When a robot joint loses power, a pin drops beside its motor shaft and must catch this part, which then brakes the shaft by friction.

- Shaft: 25 mm; the part turns on it when the brake slips.
- Two dry friction washers, 25 mm inside and 37 outside, press on its faces with 215 N; friction 0.35.
- Pin: 5 mm thick, 29 mm from the shaft's axis. It always stands at this part's level, and the part must pass it freely while the brake is off.
- The pin's collar, 10 mm across and 2 mm thick, drops to this level in 4.5 ms.
- The catch must work at 3,000 rpm, without the collar landing on the part again and again.
- Behind a 100:1 gear, a joint that starts from rest may turn 1.5° at most before the catch.
- Blows repeat over years, without lubrication.
- Needed: 6,000 a year.

The number of arms settles this part. With three, the free gap between arm and collar is 97° of shaft, which passes in 5.4 ms at 3,000 rpm. The collar needs 4.5 ms, so it gets fully down. Four arms would leave about 67°, or 3.7 ms; the collar would then be only some two thirds of the way down, and an arm would strike it on part of its height. From rest, the collar may first land on an arm; the shaft then turns up to 120°, which is 1.2° at the joint and within the 1.5° allowed.

The arms end at radius 25.9: 0.6 mm clear of the pin, yet 1.9 mm under the collar's edge. They are 6 mm wide with round ends, and run into the hub with 2 mm fillets against the blows. The hub's radius of 21 mm covers the linings and stays 3 mm clear of the collar.

The outline is flat, so it is blanked from 1.5 mm C45 strip and hardened; the collar's 2 mm covers that thickness. The 25.15 mm hole turns freely on the shaft. Slip torque is 0.35 × 215 × 2 × 0.0155 = 2.3 N m.

CAD program (build123d, mm):

```python
"""Large brake star."""

import math
from build123d import *

class Sizes:
    """A set of named sizes."""

    def __init__(self, **sizes):
        vars(self).update(sizes)


LARGE_RIM = Sizes(name="Large", d=116, width=13, rim=46, neck=42.5, bore=39, land=2.2, tooth=1.5, half=4.2, screw=4, screw_r=51, seat=7.5, length=16, sink=8, gap=5, pin=(2, 8))
STANDOFF, CAP_POST, BOARD_T, DISC_T, WEB_T, REAR_T, REAR_SPIGOT = 14, 8, 1.6, 3, 8, 3, 2
SEAL_TRACK_T = 1.5
LINING_T = 1
STAR_T = 1.5
WAVE_T = 0.6
HUB_T = 1
STAR_ARMS = 3
READER = (3.6, 6, 3)
TUBE_NUT_T = 2
CLIP_WALL = 0.8


def module(**sizes):
    """The sizes of one joint module, with the levels that follow from them, from the output face up to the cap screws."""
    j = Sizes(**sizes)
    j.r = j.rim.d / 2
    j.mate = j.mouth - j.rim.width / 2
    j.roller_z = j.mouth + j.ring_t
    j.disc_z = j.roller_z + j.roller[2]
    j.cup_z = j.disc_z + DISC_T
    j.hollow_z = j.cup_z + j.boss[2] + 2 - j.cup_screw[1]
    j.spline_z = j.cup_z + j.cup_length
    j.web_z = j.spline_z + j.spline_w
    j.motor_z = j.web_z + WEB_T
    j.stack_z = j.motor_z + 1 + j.winding
    j.spigot_z = j.stack_z + j.stack + j.winding + 1
    j.plate_z = j.spigot_z + REAR_SPIGOT
    j.deck = j.plate_z + REAR_T
    j.front_z, j.rear_z = j.motor_z - j.ball[2], j.deck - 1.5 - WAVE_T - j.ball[2]
    j.collar_z = j.motor_z - j.ball_flange[1]
    j.star_z = j.deck + 0.5 + LINING_T
    j.encoder_z = j.star_z + STAR_T + LINING_T + j.disc_spring.fitted
    j.clip_z = j.encoder_z + HUB_T
    j.shaft_z, j.shaft_top = j.spline_z - j.clip.t - 1.5, j.clip_z + j.clip.t + 1.5
    j.steady_z = j.shaft_top - 0.5 - j.steady[2]
    j.board_z = j.deck + STANDOFF
    j.track_z = j.board_z - READER[2] - 0.5
    j.board_top = j.board_z + BOARD_T
    j.post_top = j.board_top + CAP_POST
    j.tube_z, j.tube_top = j.hollow_z - j.cup_screw[0], j.track_z + TUBE_NUT_T + 0.2
    j.tube_r, j.board_hole = j.steady[0] / 2, j.steady[0] - 1
    j.cup_screws = circle_of(j.cup_screw_r, j.screws)
    j.cup_dowels, j.cup_dowel_hole = circle_of(j.cup_dowel_r, 2, 180 / j.screws), j.cup_dowel[0] + 0.05  # H12, for spring pins ISO 8752
    j.journal_r = j.seal[0] / 2 - SEAL_TRACK_T
    j.posts = [polar(j.post_r, a) for a in j.post_angles]
    j.pin_at = polar(j.pin_r, j.pin_angle)
    j.clip_at = (j.flat + CLIP_WALL + j.clip_d / 2, j.clip_y)
    return j


def polar(r, angle):
    return r * math.cos(math.radians(angle)), r * math.sin(math.radians(angle))


def circle_of(r, count, start=0):
    return [polar(r, start + 360 * k / count) for k in range(count)]


LARGE = module(
    name="Large", rim=LARGE_RIM, mouth=-64, wall=3.5, port_r=57.2, blend=8, rim_z=33, cap_top=67, cap_round=12, floor=3, gear_wall=50,
    ring_t=7, ring_screw_r=50.5, screw=4, screws=8, ring_screw=10, seal=(70, 80, 5), roller=(60, 90, 13), shim=75, hollow_r=22, flange_web=4.4,
    gear=25, gear_limits=(140, 204, 369), spline_r=42.5, spline_w=10, spline_screw_r=37.5, spline_screws=12, spline_screw=16,
    cup_r=31.75, cup_length=21.8, boss=(20, 40, 6), cup_screw_r=15, cup_screw=(6, 20), cup_dowel_r=17, cup_dowel=(4, 18),
    stator_r=35, stack=20, winding=4, gap_r=25.5, rotor_r=20, ball=(30, 42, 7), ball_flange=(45, 1.5), shaft_r=12.5, across=23.5, tube=(16, 2), steady=(15, 21, 4),
    disc_spring=Sizes(t=0.6, free=1.4, fitted=0.8, newtons=215), clip=Sizes(d=25, t=1.2, groove=23.9, width=3, lug=4.4, gap=4, hole=2),  # DIN 471
    post_r=48, post_angles=(42, 138, 222, 318), pin_r=29, pin_angle=90, pin_d=5, collar_d=10, star_root=21, star_arm=6, track_r=(13, 21), board_r=47, flat=41, clip_y=20, rated=105, peak=150,
    sockets={"tube": (-33, 0), "port": (24.5, 10), "motor": (24.5, -8)}, bus_d=3.2, clip_d=3.5)
UP = (Align.CENTER, Align.CENTER, Align.MIN)
DOWN = (Align.CENTER, Align.CENTER, Align.MAX)


def holes(plane, points, d, depth):
    """Holes that go from a plane against its normal; with a negative depth, along it."""
    with Locations(plane), Locations(*points):
        Cylinder(d / 2, abs(depth), align=DOWN if depth > 0 else UP, mode=Mode.SUBTRACT)


CENTRE = [(0, 0)]


def star_outline(j):
    """Round-ended arms on a hub; the pin stands midway between two. At 3000 rpm a gap takes 5.4 ms to pass, and the large pin's collar is right down in 4.5."""
    tip = j.pin_r - j.pin_d / 2 - 0.6
    with BuildSketch() as outline:
        Circle(j.star_root)
        with PolarLocations(tip / 2, STAR_ARMS, j.pin_angle + 180 / STAR_ARMS):
            SlotOverall(tip, j.star_arm)
        fillet([v for v in outline.vertices() if abs(math.hypot(v.X, v.Y) - j.star_root) < 0.01 and abs(v.Y) > 0.01], 2)
    return outline.sketch


j = LARGE

with BuildPart() as star:
    extrude(star_outline(j), STAR_T)
    holes(Plane.XY, CENTRE, 2 * j.shaft_r + 0.15, -STAR_T)

result = star.part
```
